Hoses hang from a spray head in a robot's lid, ahead of its drip tray. Whatever leaks from the head or runs down the hoses must be caught and led back into that tray.

Datum: the floor under the robot's middle, y forward, in mm.

- The head's opening lies over x = ±11, y = −8 to 44. The hoses hang lowest at z = 460 to 475, between x = −30 and 55.
- The tray's front wall has its inside at y = 2.5 and its top at z = 364.
- Two upright steel plates of the frame can carry the part. Their inner faces are at x = ±78, and they reach from y = −38.5 to −14.5 up to z = 438.
- Flow: 20 mL/min of peroxide solution at most. No other load.
- The robot may stand on a 5 degree slope, either way.
- Yearly need: 100.

A sloping trough is all that this takes. It is folded from 1.5 mm DC01, so it can be welded straight to the frame's steel plates and powder coated with them.

- Width: 156 mm, which just fills the space between the plates. The hoses' low run, from x = −30 to 55, lies well inside.
- Length: 118 mm. From its lower edge at y = −33 it reaches y = 81, 37 mm past the head's opening.
- Slope: 15 degrees. On a 5 degree ramp 10 degrees are left, so it still drains back.
- The lower edge ends 35 mm behind the tray's front wall, so drops fall inside.
- Both sides are folded up by 15 mm. They keep the liquid in, stiffen the overhang and give the welds a face on the plates. At about 0.25 kg, the trough needs no stay in front.

CAD program (CadQuery, mm):

```python
"""Leak chute. Welded between the frame's two upright plates: what leaks in the spray head, or runs down its hoses, falls on it and runs back into the drip tray.

Drawn level; its origin is the middle of its lower edge, on the underside. In the robot that point lies at x = 0, y = -33, z = 412, and the chute rises forward from it at 15 degrees.
"""

import cadquery as cq

SHEET = 1.5  # thickness
BEND_R = 2  # inside radius of every brake bend
HORN_X = 80  # from the robot's middle to the middle of each upright plate
HORN_T = 4  # thickness of these plates
CHUTE_L = 118
CHUTE_H = 15

half = HORN_X - HORN_T / 2
trough = (
    cq.Workplane("XY", origin=(0, 0, SHEET))
    .box(2 * (half - SHEET), CHUTE_L, CHUTE_H - SHEET, centered=(True, False, False))
    .edges("|Y and <Z")
    .fillet(BEND_R)
)
chute = (
    cq.Workplane("XY")
    .box(2 * half, CHUTE_L, CHUTE_H, centered=(True, False, False))
    .edges("|Y and <Z")
    .fillet(BEND_R + SHEET)
    .cut(trough)
)

result = chute
```
